At the front of a mower's deck one visible fastener holds the floating plastic shell down on a rubber buffer. From the deck's outer face it passes a 6.6 mm hole through 6 mm of plastic and enters an M6 nut whose thread runs from 6 to 14 mm deep; it is tightened with 1.5 N m and sees about 33 N sideways when the mower bumps into something. Owners undo it with an ordinary spanner, it stands in rain and sun, and we need 2,000 a year.

Head and thread are one piece, so nothing can be lost or turn separately. The stud is 12 mm long: 6 mm engage the nut, a full diameter, and 2 mm stay free below, so the head clamps before the thread bottoms.

The head is a 19.05 mm hexagon. It presses on about 280 mm² of plastic, which at the 1,250 N from 1.5 N m is 4.5 MPa. That clamping force also holds the 33 N by friction, so the thread needn't touch the hole's side. The flats are 2.5 mm high at the corners, enough for a spanner, and the top is domed to 7 mm so that no sharp edge stands on the deck.

Stainless 303 bar suits the weather and the lathe. The thread is turned first and the piece parted off; a threaded bush then holds it for the dome.

The model, in CadQuery:

```python
"""Top stud. Front fixing of the shell: a domed hexagon head on an M6 stud."""

import math
import cadquery as cq

STUD_AF = 19.05
STUD_H = 7
STUD_RIM = 2.5
MOUNT_THREAD = 6
MOUNT_STUD = 12
STUD_D = STUD_AF / math.cos(math.radians(30))
STUD_DOME = (STUD_D**2 / 4 + (STUD_H - STUD_RIM) ** 2) / (2 * (STUD_H - STUD_RIM))

dome_mid = (STUD_D / 4, STUD_H - STUD_DOME + math.sqrt(STUD_DOME**2 - (STUD_D / 4) ** 2))

hexagon = cq.Workplane("XY").polygon(6, STUD_D).extrude(2 * MOUNT_STUD, both=True)

result = (
    cq.Workplane("XZ")
    .moveTo(0, -MOUNT_STUD)
    .lineTo((MOUNT_THREAD - 1.4) / 2, -MOUNT_STUD)
    .lineTo(MOUNT_THREAD / 2, 0.7 - MOUNT_STUD)
    .lineTo(MOUNT_THREAD / 2, 0)
    .lineTo((STUD_D + 1) / 2, 0)
    .lineTo((STUD_D + 1) / 2, STUD_RIM)
    .lineTo(STUD_D / 2, STUD_RIM)
    .threePointArc(dome_mid, (0, STUD_H))
    .close()
    .revolve(360, (0, 0, 0), (0, 1, 0))
    .intersect(hexagon)
)
```
